Weld current has to pass into a turning brass rotor, and this fixed piece hands it over. Datum: tube axis (y across, z up) and electrode plane (x).

- The rotor's flat, nickel-plated face, radius 62 to 84, turns against it at x = -3 at 1.6 rpm, pressed on with up to 57 N.
- Current is 100 A at 60% duty, with pulses to 200 A.
- Cooling water, 0.45 L/min at up to 5 bar, comes and goes by two 4.8 mm tubes from below at x = -6.5, y = ±20.5; one also carries the current. Their ends reach z = -81.
- The insulating bed leaves radius 64.8 to 84.2, back to x = -11.2 up to 115.5° each side of straight down and to x = -5.4 up to 125.5°, and opens to z = -93 at the tubes. It has two M2.5 threads, 5 mm deep, at radius 74.5, 120° each side of straight down.
- An earthed jaw lies behind the bed from z = 0.65 up, its face at x = -14. The bed's rim, at x = -3.5, runs in to a bore of radius 62.5, which leads back to the jaw: keep 15 mm of surface path to it.
- Arc dust gets in. Yearly need: 150.

Brass carries the current, slides on nickel-plated brass at this speed, brazes well and mills easily, so the ring is milled from it. It is 19 mm wide and 7 mm thick, centred on radius 74.5.

The water must reach both tips, as heat enters all along the face. Two channels, 4 mm wide and 5 mm deep, are cut from the back. Water enters the outer one, runs to one tip, crosses by the inner one to the other tip, and comes back. This leaves 2 mm of brass under the contact face, 1.5 mm where it is grooved. A separate lid is brazed over the channels, located by two 3 mm pips, and the tubes go 10 mm into sockets in two lugs.

Brazing warps the ring, so the contact face is skimmed flat afterwards. Eight grooves 0.5 mm deep then wipe dust off the rotor. The thick part ends at 115°; only 2.4 mm tabs run on for two countersunk M2.5 screws, which leaves room for insulation behind them.

With a plain bore in the bed, the ring misses the 15 mm of surface path by 2 mm. Dust bridges the 0.2 mm gap at its inner edge; from there it is 2.3 mm across the bed's rim and 10.5 mm back to the jaw, 13 mm in all. The rotor, which is just as live, runs 0.5 mm over that rim, so from there it is only 11 mm to the jaw, and no cut in the ring changes that. So the bed's designer is asked for two grooves, 2 mm wide and 1.2 mm deep, round its whole bore and on along both faces of its opening for the tube. They add 4.8 mm, which makes 17.8 mm from the ring and 15.8 mm from the rotor, and leave 1.1 mm of wall beside the ring. The ring needs no change to suit them, but the head must not be used until the bed has them.

The model, in FreeCAD:

```python
"""Contact ring."""

import FreeCAD as App
import Part
from FreeCAD import Vector
from math import asin, atan2, cos, degrees, hypot, radians, sin, sqrt

CLEARANCE = {2.5: 2.9, 3: 3.4, 4: 4.5, 5: 5.5, 6: 6.6, 8: 9}
CORNER = 3.5  # inside radius of milled outlines


def polar(radius, angle):
    """(y, z) at an angle from straight down, positive toward +y."""
    return radius * sin(radians(angle)), -radius * cos(radians(angle))


def mirrored(points):
    return [(side * y, *rest) for y, *rest in points for side in (1, -1)]


ROTOR_X0 = -3
TRACK_R = 74.5
RING_W = 19
RING_T = 7
RING_TAB_T = 2.4
RING_END, RING_TAB_END = 108, 118  # centres of its round ends, in degrees from straight down
RING_X, RING_TAB_X, RING_R1 = ROTOR_X0 - RING_T, ROTOR_X0 - RING_TAB_T, TRACK_R + RING_W / 2
WATER_R0, WATER_R1, WATER_W, WATER_DEPTH = 70, 79, 4, 5
RING_SCREWS = mirrored([polar(TRACK_R, 120)])
RING_SCREW_SUNK = 0.4
PIPE_D, PIPE_WALL, PIPE_SOCKET, PIPE_X, PIPE_Y = 4.8, 0.8, 4.9, -6.5, 20.5
INLET_Z = -sqrt(WATER_R1**2 - PIPE_Y**2)
PIPE_TOP_Z = -81
RING_LUG_Z = -91
RING_LUG_W = 10
LID_PIPS, LID_PIP_D, LID_PIP_H = mirrored([(PIPE_Y, RING_LUG_Z + 4)]), 3, 1
X_AXIS = Vector(1, 0, 0)


def place(x, radius, angle, ahead=0):
    """A point at an angle, moved ahead along the tangent."""
    return Vector(x, *polar(radius, angle)) + Vector(0, *polar(ahead, angle + 90))


def arc(x, radius, start, end):
    """An arc about the tube's axis, between two angles."""
    circle = Part.Circle(Vector(x, 0, 0), X_AXIS, radius)
    first, last = [circle.parameter(place(x, radius, angle)) for angle in sorted((start, end))]
    return circle.toShape(first, last)


def prism(edges, depth):
    """The closed outline of some edges, extruded along x."""
    wire = Part.Wire(Part.sortEdges(edges)[0])
    return Part.Face(wire).extrude(Vector(depth, 0, 0))


def curved_slot(x, radius, start, end, width, depth):
    """A round-ended strip about the tube's axis, between two angles."""
    r = width / 2
    edges = [arc(x, radius - r, start, end), arc(x, radius + r, start, end)]
    for angle, ahead in ((start, -r), (end, r)):
        edges.append(Part.Arc(
            place(x, radius - r, angle), place(x, radius, angle, ahead), place(x, radius + r, angle)
        ).toShape())
    return prism(edges, depth)


def countersunk(size, depth, at, sunk=0):
    """For an ISO 10642 head."""
    head, bore = 1.12 * size + sunk, CLEARANCE[size] / 2
    return [
        Part.makeCylinder(bore, depth, at, -X_AXIS),
        Part.makeCone(head, bore, head - bore, at, -X_AXIS),
    ]


def ring_lug(side):
    lug = Part.makeBox(
        RING_T, RING_LUG_W, -TRACK_R - RING_LUG_Z,
        Vector(RING_X, side * PIPE_Y - RING_LUG_W / 2, RING_LUG_Z),
    )
    corners = [
        e for e in lug.Edges
        if abs(e.CenterOfMass.z - RING_LUG_Z) < 0.01 and e.BoundBox.XLength > RING_T - 0.01
    ]
    return lug.makeFillet(1, corners)


def water_channel():
    """Coolant runs out to one tip, round to the other and back."""
    r = WATER_W / 2
    s = r * sqrt(0.5)
    inlet = degrees(atan2(PIPE_Y, -INLET_Z))
    # angles of the sharp inside corners
    bend0 = RING_END - degrees(asin(r / (WATER_R0 + r)))
    bend1 = RING_END - degrees(asin(r / (WATER_R1 - r)))
    edges = [
        arc(RING_X, WATER_R0 - r, -RING_END, RING_END),
        arc(RING_X, WATER_R0 + r, -bend0, bend0),
    ]
    for side in (1, -1):
        def at(radius, angle, ahead=0):
            return place(RING_X, radius, side * angle, side * ahead)

        edges += [
            Part.Arc(at(WATER_R0 - r, RING_END), at(WATER_R0 - s, RING_END, s), at(WATER_R0, RING_END, r)).toShape(),
            Part.LineSegment(at(WATER_R0, RING_END, r), at(WATER_R1, RING_END, r)).toShape(),
            Part.Arc(at(WATER_R1, RING_END, r), at(WATER_R1 + s, RING_END, s), at(WATER_R1 + r, RING_END)).toShape(),
            arc(RING_X, WATER_R1 + r, side * inlet, side * RING_END),
            Part.Arc(at(WATER_R1 + r, inlet), at(WATER_R1, inlet, -r), at(WATER_R1 - r, inlet)).toShape(),
            arc(RING_X, WATER_R1 - r, side * inlet, side * bend1),
            Part.LineSegment(at(WATER_R1 - r, bend1), at(WATER_R0 + r, bend0)).toShape(),
        ]
    return prism(edges, WATER_DEPTH)


def ring_blank():
    """The contact ring as it is brazed."""
    ring = curved_slot(RING_X, TRACK_R, -RING_END, RING_END, RING_W, RING_T)
    tabs = curved_slot(RING_TAB_X, TRACK_R, -RING_TAB_END, RING_TAB_END, RING_W, RING_TAB_T)
    ring = ring.fuse([tabs, ring_lug(1), ring_lug(-1)]).removeSplitter()
    # where the lugs meet the ring's outside
    inside_corners = [
        e for e in ring.Edges
        if e.CenterOfMass.z < -TRACK_R
        and abs(hypot(e.CenterOfMass.y, e.CenterOfMass.z) - RING_R1) < 0.01
    ]
    ring = ring.makeFillet(CORNER, inside_corners)
    ring = ring.cut(water_channel())
    for y, z in LID_PIPS:  # pips locate the lid and its foil
        ring = ring.fuse(Part.makeCylinder(LID_PIP_D / 2, LID_PIP_H, Vector(RING_X, y, z), -X_AXIS))
    for side in (1, -1):
        at = Vector(PIPE_X, side * PIPE_Y, RING_LUG_Z)
        top = Vector(PIPE_X, side * PIPE_Y, PIPE_TOP_Z)
        ring = ring.cut(Part.makeCylinder(PIPE_SOCKET / 2, PIPE_TOP_Z - RING_LUG_Z, at))
        ring = ring.cut(Part.makeCone(PIPE_SOCKET / 2, 0, 0.3 * PIPE_SOCKET, top))  # the drill's point
        ring = ring.cut(Part.makeCylinder(PIPE_D / 2 - PIPE_WALL, INLET_Z - RING_LUG_Z, at))
    return ring


ring = ring_blank()

# grooves that wipe the rotor's face
groove = Part.makeBox(0.5, 3.5, 30, Vector(ROTOR_X0 - 0.5, -3.5 / 2, -TRACK_R - 15))
for start in (-102, 30):
    for k in range(4):
        ring = ring.cut(groove.rotated(Vector(0, 0, 0), X_AXIS, start + 24 * k))

for y, z in RING_SCREWS:
    for tool in countersunk(2.5, RING_TAB_T, Vector(ROTOR_X0, y, z), RING_SCREW_SUNK):
        ring = ring.cut(tool)

result = ring
Part.show(result)
```
